A strip of eight wells hangs in a robot's deck, where magnets collect beads from the liquid while it is kept warm. This part surrounds the wells under the deck.

- Datum: the strip's centre on top of the 6 mm deck, x pointing away from the magnets.
- Wells: 10.8 mm in diameter, 18 mm apart along y, reaching 31 mm down. The strip hangs from its own rim.
- Magnets slide along y with their faces at x = -7.5 mm and must come as near to the wells as possible without touching anything.
- A 120 × 24 mm heating mat, up to 65 °C, is bonded to the part.
- The deck should stay cool: contact only through two insulating washers of glass epoxy, 9 mm across and 1 mm thick, at M4 threads at x 3, y ±80.
- Room: x up to 30 mm, 55 mm down.
- Occasional drips of reagent and alcohol.
- 300 a year.

Heat must reach the wells and the magnets' field must pass, so the stand is aluminium: 6061-T6 conducts well and is not magnetic. It is one milled, anodised bar, 20 × 172 × 29 mm.

The wells sit off-centre in it. Towards the magnets the wall is only 1.4 mm thick, and its face at x = -7 leaves 0.5 mm for them to slide past. That puts a magnet 2.1 mm from the well. The other side is 7.4 mm thick, and its flat face takes the heating mat and spreads the warmth along the row.

Eight 11.2 mm holes leave 0.2 mm round each well, little air for the heat to cross. They end 2 mm below the wells, so the strip hangs on its rim and never stands on the bottom. A 3 mm floor catches drips.

The top is 1 mm below the deck and meets it only at the washers. Two 4.5 mm holes through the ends take the screws from below.

CAD program (build123d, mm):

```python
"""Strip stand."""

from collections import namedtuple
from build123d import *

X, Y, Z = Vector(1, 0, 0), Vector(0, 1, 0), Vector(0, 0, 1)
UP, DOWN = (Align.CENTER, Align.CENTER, Align.MIN), (Align.CENTER, Align.CENTER, Align.MAX)
CUT, SIDES = Mode.SUBTRACT, (-1, 1)
FRONT = -322
SKIN = 4
WAIST = 195
NOSE_UP, RAKE, WAIST_HEIGHT = 4, 9, 208
SHELL = Pos(0, FRONT, WAIST_HEIGHT) * Rot(-NOSE_UP, 0, 0) * Pos(0, -FRONT, -WAIST)
FACE_IN_SHELL = Pos(0, FRONT, WAIST) * Rot(90 - RAKE, 0, 0)
FACE = SHELL * FACE_IN_SHELL
RECESS_LOW = -114
SCREEN_TILT = 23
SCREEN_IN_FACE = Pos(0, RECESS_LOW, -2) * Rot(-SCREEN_TILT, 0, 0) * Pos(0, 57)
SCREEN = FACE * SCREEN_IN_FACE
INSERT_L = 8
SHEET = 2
WALL_X = 315
FLOOR = 70
OUTER_X = WALL_X + SHEET
DECK = 188
DECK_T = 6
BACK = 245
UNDER = DECK - DECK_T
CEILING, PANEL_Y = 540, 348  # in SHELL
SUPPLY = Pos(175, 175, FLOOR) * Rot(0, 0, 180)
BOARD = Pos(-190, 150, FLOOR + 8)
BOARD_HOLES = [(x, y) for x in (-94, 0, 94) for y in (-74, 74)] + [(94, 47)]
LIGHT = SHELL * Pos(0, -120, CEILING - 8) * Rot(180, 0, 0)
LIGHT_HOLES = [(x, 0) for x in (-190, -76, 76, 190)]
UV_LAMP = SHELL * Pos(45, -170, CEILING) * Rot(180, 0, 0)
INLET = SHELL * Pos(90, PANEL_Y, 160) * Rot(-90, 0, 0) * Rot(0, 0, 180)
EARTH, PANEL_EARTH = Pos(110, 290, FLOOR), SHELL * Pos(140, PANEL_Y - SHEET, 160) * Rot(90, 0, 0) * Rot(0, 0, 90)
ARM_X = 339
CYCLER, STRIP, CHIP = Pos(-61, -11, DECK), Pos(67, -107, DECK), Pos(-54, -163, DECK)
RECOVERY = [Pos(165, -42, DECK), Pos(165, -170, DECK)]
SPINDLES = [*RECOVERY, CHIP]
NESTS = [Pos(-228, 88, DECK), Pos(113, 88, DECK)]
BAYS = [Pos(-232, -43, DECK), Pos(-232, -155, DECK)]
NEST_H = 13
BAY_H = 26
STRIP_PITCH, STAND_H, STAND_GAP = 18, 30, 1
RETAINER_T = 2
BLOCK_FLANGE = 3
PELTIER_T = 4
SINK_BASE = 10
DISC_T = 0.4
BLOCK_FOOT = -DECK_T - RETAINER_T - BLOCK_FLANGE
SINK_TOP = BLOCK_FOOT - PELTIER_T
HOOD_TRAVEL = 112
HOOD_SIZE = (190, 100)
HOOD_LOW = 10
HOOD_H = 22.5
HOOD = CYCLER * Pos(0, HOOD_TRAVEL, HOOD_LOW)
CAM_X = 69
BOWL_T = 1.2
BOWL_FOOT = -64
MOUNT_T = 4
MOUNT = DECK + BOWL_FOOT - MOUNT_T
DAMPERS = [(-135, -205), (-135, -120), (250, -205), (250, 5), (85, 15)]
LID_PIN = 5
RECOVERY_EARS = (-50, 50)
RECOVERY_HINGE, CHIP_HINGE = Pos(241, -106, DECK + LID_PIN), CHIP * Pos(80, 0, LID_PIN)
TIP_HINGE = NESTS[0] * Pos(0, 50, NEST_H + LID_PIN) * Rot(0, 0, 90)
HINGES = [*(RECOVERY_HINGE * Pos(0, y) for y in RECOVERY_EARS), CHIP_HINGE, TIP_HINGE]


def frame(origin, z, x=None):
    return Location(Plane(origin=origin, x_dir=x, z_dir=z))


def seats(way, points, within=Location()):
    """Places for screws whose heads look along way."""
    return [within * frame(p, way) for p in points]


def tipped(y, z):
    """A point of the housing's side view, on the level chassis."""
    return tuple((SHELL * Pos(0, y, z)).position)[1:]


def both_sides(x, points, inward=False):
    return [frame((s * x, *p), X * (-s if inward else s)) for s in SIDES for p in points]


def square(a, b, z=0):
    return [(x * a / 2, y * b / 2, z) for x in SIDES for y in SIDES]


Rail = namedtuple("Rail", "width height total gap car_w car_l holes pitch seat")
RAIL_9 = Rail(9, 6.5, 10, 2, 20, 28.9, (10, 15), 20, 3)
RAIL_12 = Rail(12, 8, 13, 3, 27, 34.7, (15, 20), 25, 3.5)
RAIL_15 = Rail(15, 10, 16, 4, 32, 58.8, (25, 25), 40, 5.5)


class Guide:
    """A miniature ball rail. place lies on its seat under the carriage, with x along the travel."""

    def __init__(self, rail, place, travel, length, side=1):
        self.rail, self.place, self.travel, self.length = rail, place, travel, length
        self.middle = place * Pos(sum(travel) / 2, 0)
        count = int((length - 10) // rail.pitch) + 1
        self.holes = [((k - (count - 1) / 2) * rail.pitch, 0, rail.seat) for k in range(count)]
        self.screws = seats(Z, self.holes[::2], self.middle)
        reach, beside = rail.car_l / 2 + 4.25, side * (rail.width / 2 + 4.75)  # M5 heads end the travel
        self.stops = seats(Z, [(travel[0] - reach, beside, 0), (travel[1] + reach, beside, 0)], place)
        self.sensors = [place * Pos(end, -beside) * Rot(0, 0, turn) * Pos(rail.car_l / 2 + 0.8, 0) for end, turn in zip(travel, (180, 0))]
        self.off_screws = (self.middle * Pos(self.holes[1][0], 0)).position - place.position

    def carried(self, thickness):
        return seats(Z, square(*self.rail.holes, self.rail.total + thickness), self.place)


class Drive:
    """A NEMA 17 lead screw motor. place is its flange, with z along the screw; its nut seats reach further on."""

    def __init__(self, place, reach, body, length, lead):
        self.place, self.body, self.length, self.lead = place, body, length, lead
        self.nut = place * Pos(0, 0, reach)
        self.nut_screws = seats(-Z, [(s * 8, 0, -3.5) for s in SIDES], self.nut)
        self.name = f"lead screw stepper motor 17 x {body}, Tr8 x {lead}, {length} long"

    def screws(self, thickness):
        return seats(Z, square(31, 31, thickness), self.place)

    def feet(self, stand):
        return seats(-Y, [(s * 14, stand - BRACKET_T, 16) for s in SIDES], self.place)


X_TRAVEL, Y_TRAVEL, Z_TRAVEL, MAGNET_TRAVEL = (-384, 61), (-335, 0), (-100, 0), (-81, 0)
PLATE_T, BRACKET_T, STAND, X_STAND = 10, 3, 26, 41
X_FACE, SADDLE_X, SADDLE_LEFT, X_RAILS, X_SCREW_Z = 312, 190, 156, (258, 347), 303
SADDLE_BACK = X_FACE - RAIL_15.total
SADDLE_FRONT = SADDLE_BACK - PLATE_T
BEAM_X = 230
BEAM_FRONT = -175
Y_RAIL_Z = 358
Y_SCREW = (208, 390)
BEAM_RIGHT, STEADY_REACH = BEAM_X + PLATE_T, BEAM_X + PLATE_T / 2 - Y_SCREW[0]
CASE_X = 186
CASE_LOW = 243
CASE_T = 1.5
BAND_TOP = 302
HEAD_FACE = 180
HEAD_T = 8
HEAD_TOP = 486
SLIDER_BACK = 222
HEAD_BACK = HEAD_FACE + HEAD_T
NOZZLE = Pos(104, 140, 276)  # the end of the tip cone; the pipettor's heights count from here
BARREL_L = 62
SHELF_T = 8.5
PUMP_SEAT = 136
CAMERA = frame((104, HEAD_BACK, 336), Y, X)
X_GUIDES = [Guide(RAIL_15, frame((SADDLE_X, X_FACE, z), -Y, X), X_TRAVEL, 510, s) for z, s in zip(X_RAILS, (1, -1))]
Y_GUIDE = Guide(RAIL_15, frame((BEAM_X, (HEAD_BACK + SLIDER_BACK) / 2, Y_RAIL_Z), -X, Y), Y_TRAVEL, 400)
Z_GUIDE = Guide(RAIL_12, frame((NOZZLE.position.X, HEAD_FACE, 446), -Y, Z), Z_TRAVEL, 135)
HOOD_GUIDES = [Guide(RAIL_9, CYCLER * frame((s * 84, HOOD_TRAVEL, 0), Z, Y), (-HOOD_TRAVEL, 0), 145, -s) for s in SIDES]
MAGNET_GUIDE = Guide(RAIL_9, frame((38, 10, UNDER), -Z, Y), MAGNET_TRAVEL, 145)
X_DRIVE = Drive(frame((-256, X_FACE - X_STAND, X_SCREW_Z), X, -Z), SADDLE_LEFT + 256, 48, 570, 8)
Y_DRIVE = Drive(frame((Y_SCREW[0], SADDLE_BACK, Y_SCREW[1]), -Y, -Z), SADDLE_BACK - SLIDER_BACK, 40, 480, 8)
Z_DRIVE = Drive(frame((152, HEAD_FACE - STAND, 316), Z, X), 124, 34, 150, 2)
HOOD_DRIVE = Drive(frame((CYCLER.position.X, 190, UNDER - STAND), -Y, X), 29, 34, 150, 2)
MAGNET_DRIVE = Drive(frame((MAGNET_GUIDE.place.position.X, 88, UNDER - STAND), -Y, X), 42, 34, 150, 2)
STEADIES = [frame((WALL_X, X_FACE - X_STAND, X_SCREW_Z), -X, Y), frame((Y_SCREW[0], BEAM_FRONT, Y_SCREW[1]), -Y, X)]
CLIPS = {
    "Large": {"base": frame((-5, 292, FLOOR), Z, X), "saddle": frame((166, SADDLE_BACK, 234), Y, X), "tray mouth": frame((220, 224, CASE_LOW + CASE_T), Z, Y),
              "tray": frame((220, 74, CASE_LOW + CASE_T), Z, Y), "slider": frame((220, 196, 328), -Z, -Y), "slot": frame((183, SLIDER_BACK, 391.5), Y, -X),
              "head": frame((112, HEAD_BACK, 384), Y, Z)},
    "Medium": {"cycler": frame((-162, 15, UNDER), -Z, Y), "peltier": frame((-135, -78, UNDER), -Z, X), "magnet": frame((10, 150, UNDER), -Z, X)},
    "Small": {"y motor": frame((212, SADDLE_FRONT, 318), -Y, Z), "pump": frame((86, HEAD_FACE + HEAD_T / 2, 420), -X, Z), "z sensor": frame((92, HEAD_BACK, 440), Y, Z),
              "hood": HOOD * frame((-7, 55, -24), -X, Z), "loop": frame((-125, 116, UNDER), -Z, X), "stand": frame((70, 45, UNDER), -Z, Y)}}
Fix = namedtuple("Fix", "head d length places")
FIX = {
    "base": Fix("Button", 4, 8, both_sides(OUTER_X, [(y, FLOOR + 11) for y in (-215, 40, 295)])),
    "deck rails": Fix("Button", 4, 8, both_sides(OUTER_X, [(y, UNDER - 13) for y in (-160, 0, 160)])),
    "back wall": Fix("Button", 4, 8, both_sides(OUTER_X, [(BACK + 10, z) for z in (215, 480)])),
    "ceiling": Fix("Button", 4, 8, both_sides(OUTER_X, [tipped(y, CEILING - 11) for y in (-165, 70, 300)])),
    "rear panel": Fix("Button", 4, 8, both_sides(OUTER_X, [tipped(PANEL_Y - 13, z) for z in (225, 500)])),
    "deck": Fix("Button", 4, 12, seats(Z, [(s * 301, y, DECK) for s in SIDES for y in (-222, 0, 222)])),
    "upper covers": Fix("Button", 4, 8, both_sides(WALL_X, [tipped(*p) for p in ((-170, 428), (-178, 328), (200, 428), (200, 260))], True)),
    "lower covers": Fix("Button", 4, 8, both_sides(WALL_X, [tipped(*p) for p in ((-120, 150), (-120, 105), (265, 175), (265, 130))], True)),
    "chin": Fix("Button", 4, 8, both_sides(WALL_X, [tipped(-278, 135), tipped(-283, 105)], True)),
    "door": Fix("Button", 4, 8, both_sides(ARM_X, [tipped(*p) for p in ((-222, 490), (-242, 360), (-261, 240))], True)),
    "top cover": Fix("Button", 4, 8, seats(-Z, [(s * 270, y, CEILING) for s in SIDES for y in (-70, 60)], SHELL)),
    "screen": Fix("Button", 4, 8, seats(-Z, square(184, 70, -SKIN - INSERT_L - 2), SCREEN)),
    "supply": Fix("Button", 4, 5, seats(-Z, square(150, 50, -SHEET), SUPPLY)),
    "fan": Fix("Cap", 4, 45, seats(Z, square(105, 105, FLOOR - DECK + 38), CYCLER)),
    "board": Fix("Button", 3, 6, seats(Z, [(*p, 1.6) for p in BOARD_HOLES], BOARD)),
    "light": Fix("Button", 3, 6, seats(Z, [(*p, 1.6) for p in LIGHT_HOLES], LIGHT)),
    "uv lamp": Fix("Button", 3, 6, seats(Z, [(s * 26, 0, 2) for s in SIDES], UV_LAMP)),
    "inlet": Fix("Cap", 3, 8, seats(Z, [(s * 20, 0, 3) for s in SIDES], INLET)),
    "earth": Fix("Button", 4, 16, seats(-Z, [(0, 0, -SHEET)], EARTH)),
    "panel earth": Fix("Button", 4, 16, seats(-Z, [(0, 0, -SHEET)], PANEL_EARTH)),
    "dampers": Fix("Cap", 6, 10, seats(Z, [(*p, MOUNT + MOUNT_T) for p in DAMPERS])),
    "posts": Fix("Cap", 6, 10, seats(-Z, [(*p, FLOOR - SHEET) for p in DAMPERS])),
    "spindles": Fix("Cap", 3, 10, [p for s in SPINDLES for p in seats(Z, square(22, 22, BOWL_FOOT + BOWL_T), s)]),
    "stack": Fix("Cap", 4, 25, seats(-Z, square(140, 76, SINK_TOP - SINK_BASE - 2 * DISC_T), CYCLER)),
    "cams": Fix("Cap", 3, 12, seats(-Z, [(s * CAM_X, y, -DECK_T) for s in SIDES for y in (58, 72)], CYCLER)),
    "hood rails": Fix("Cap", 3, 8, [p for g in HOOD_GUIDES for p in g.screws]),
    "hood stops": Fix("Cap", 5, 5, HOOD_GUIDES[1].stops),
    "hood": Fix("Button", 3, 25, [p for g in HOOD_GUIDES for p in g.carried(HOOD_H)]),
    "hood arm": Fix("Cap", 3, 16, seats(Y, [(0, HOOD_SIZE[1] / 2 + PLATE_T, z) for z in (5, 14)], HOOD)),
    "hood bracket": Fix("Button", 4, 8, HOOD_DRIVE.feet(STAND)),
    "hood motor": Fix("Button", 3, 6, HOOD_DRIVE.screws(BRACKET_T)),
    "hood nut": Fix("Cap", 3, 10, HOOD_DRIVE.nut_screws),
    "magnet rail": Fix("Cap", 3, 8, MAGNET_GUIDE.screws),
    "magnet stops": Fix("Cap", 5, 5, MAGNET_GUIDE.stops),
    "carrier": Fix("Cap", 3, 30, MAGNET_GUIDE.carried(27.5)),
    "magnet bracket": Fix("Button", 4, 8, MAGNET_DRIVE.feet(STAND)),
    "magnet motor": Fix("Button", 3, 6, MAGNET_DRIVE.screws(BRACKET_T)),
    "magnet nut": Fix("Cap", 3, 10, MAGNET_DRIVE.nut_screws),
    "stand": Fix("Cap", 4, 35, seats(-Z, [(3, s * 80, -DECK_T - STAND_H) for s in SIDES], STRIP)),
    "bays": Fix("Cap", 3, 30, [p for b in BAYS for p in seats(-Z, square(60, 100, -DECK_T - BAY_H), b)]),
    "hinges": Fix("Cap", 3, 12, [p for h in HINGES[:3] for p in seats(-Z, [(9.5, s * 9, -LID_PIN - DECK_T) for s in SIDES], h)]),
    "tip hinge": Fix("Button", 3, 25, seats(-Z, [(9.5, s * 9, -LID_PIN - NEST_H - DECK_T) for s in SIDES], TIP_HINGE)),
    "nests": Fix("Cap", 3, 12, [p for n in NESTS for p in seats(-Z, [(s * 45, s * 54, -DECK_T) for s in SIDES], n)]),
    "x plate": Fix("Button", 5, 12, both_sides(OUTER_X, [(X_FACE + PLATE_T / 2, z) for z in (252, 303, 353)])),
    "x rails": Fix("Cap", 3, 12, [p for g in X_GUIDES for p in g.screws]),
    "x stops": Fix("Cap", 5, 6, X_GUIDES[1].stops),
    "saddle": Fix("Cap", 3, 14, [p for g in X_GUIDES for p in g.carried(PLATE_T)]),
    "x block": Fix("Button", 4, 16, seats(Y, [(SADDLE_LEFT + 17, SADDLE_BACK, X_SCREW_Z + s * 10) for s in SIDES])),
    "x bracket": Fix("Button", 4, 8, X_DRIVE.feet(X_STAND)),
    "x motor": Fix("Button", 3, 6, X_DRIVE.screws(BRACKET_T)),
    "x nut": Fix("Cap", 3, 10, X_DRIVE.nut_screws),
    "x steady": Fix("Button", 4, 16, seats(Z, [(STEADY_REACH, s * 8, PLATE_T) for s in SIDES], STEADIES[0])),
    "x sensor": Fix("Cap", 3, 12, seats(Z, [(11, 0, 6)], X_GUIDES[0].sensors[0])),
    "beam": Fix("Cap", 5, 20, seats(Y, [(BEAM_X + PLATE_T / 2, SADDLE_BACK, z) for z in (274, 382, 397)])),
    "y rail": Fix("Cap", 3, 12, Y_GUIDE.screws),
    "y stops": Fix("Cap", 5, 6, Y_GUIDE.stops),
    "slider": Fix("Cap", 3, 16, Y_GUIDE.carried(12.5)),
    "y motor": Fix("Cap", 3, 14, Y_DRIVE.screws(PLATE_T)),
    "y nut": Fix("Cap", 3, 10, Y_DRIVE.nut_screws),
    "y steady": Fix("Button", 4, 16, seats(Z, [(STEADY_REACH, s * 8, PLATE_T) for s in SIDES], STEADIES[1])),
    "y sensor": Fix("Cap", 3, 12, seats(Z, [(11, 0, 6)], Y_SENSOR := frame((BEAM_X, 229, Y_RAIL_Z - 16.8), -X, -Z))),
    "beam roof": Fix("Button", 3, 6, seats(X, [(BEAM_RIGHT + CASE_T, y, 392) for y in (-120, 200)])),
    "beam tray": Fix("Button", 3, 6, seats(X, [(BEAM_RIGHT + CASE_T, y, 258) for y in (-120, 200)])),
    "beam side": Fix("Button", 3, 6, seats(-X, [(CASE_X, y, BAND_TOP + 6) for y in (-120, 30, 110)])),
    "beam cap": Fix("Button", 3, 12, seats(X, [(BEAM_RIGHT + 5, BEAM_FRONT + 6, z) for z in (285, 330)])),
    "head": Fix("Button", 4, 16, seats(-Y, [(x, HEAD_FACE, 394.5) for x in (138, 168)])),
    "head cover": Fix("Button", 3, 12, seats(Z, [(x, HEAD_FACE + HEAD_T / 2, HEAD_TOP) for x in (128, 165)])),
    "z rail": Fix("Cap", 3, 10, Z_GUIDE.screws),
    "z stops": Fix("Cap", 5, 6, Z_GUIDE.stops),
    "z slide": Fix("Button", 3, 12, Z_GUIDE.carried(9)),
    "z arm": Fix("Cap", 3, 35, seats(-X, [(-14, 22.5, z) for z in (170, 185)], NOZZLE)),
    "z bracket": Fix("Button", 4, 8, Z_DRIVE.feet(STAND)),
    "z motor": Fix("Button", 3, 6, Z_DRIVE.screws(BRACKET_T)),
    "z nut": Fix("Cap", 3, 10, Z_DRIVE.nut_screws),
    "z sensor": Fix("Cap", 3, 12, seats(Z, [(11, 0, 6)], Z_GUIDE.sensors[1])),
    "pump": Fix("Cap", 2.5, 10, seats(-Z, square(23, 23, PUMP_SEAT - 7), NOZZLE)),
    "barrel": Fix("Cap", 3, 12, seats(Z, [(s * 8, 0, BARREL_L + SHELF_T) for s in SIDES], NOZZLE)),
    "camera": Fix("Cap", 3, 8, seats(Z, [(s * 12, -16, 3) for s in SIDES], CAMERA)),
    **{f"{name} clip": Fix("Button", 3, 6, [place * Pos(0, 0, 2)]) for places in CLIPS.values() for name, place in places.items()},
}
CLEARANCE = {2.5: 2.9, 3: 3.4, 4: 4.5, 5: 5.5, 6: 6.6}


def slab(x, y, z, mode=Mode.ADD):
    """A block between two x, two y and two z."""
    with Locations([tuple(sum(v) / 2 for v in (x, y, z))]):
        Box(*(abs(v[1] - v[0]) for v in (x, y, z)), mode=mode)


def disc(d, low, high, at=((0, 0),), mode=Mode.ADD):
    with Locations([(*p[:2], low) for p in at]):
        Cylinder(d / 2, high - low, align=UP, mode=mode)


def bore(places, d, depth, within=Location()):
    with Locations([within.inverse() * p for p in places]):
        Cylinder(d / 2, depth, align=DOWN, mode=CUT)


def clear(*names, within=Location()):
    for fix in map(FIX.get, names):
        bore(fix.places, CLEARANCE[fix.d], fix.length, within)


STRIP_WELLS = [(0, STRIP_PITCH * (k - 3.5)) for k in range(8)]

with BuildPart() as part:
    slab((-7, 13), (-86, 86), (-DECK_T - STAND_H, -DECK_T - STAND_GAP))
    disc(11.2, -DECK_T - STAND_H + 3, 0, STRIP_WELLS, CUT)
    clear("stand", within=STRIP)

result = part.part
```
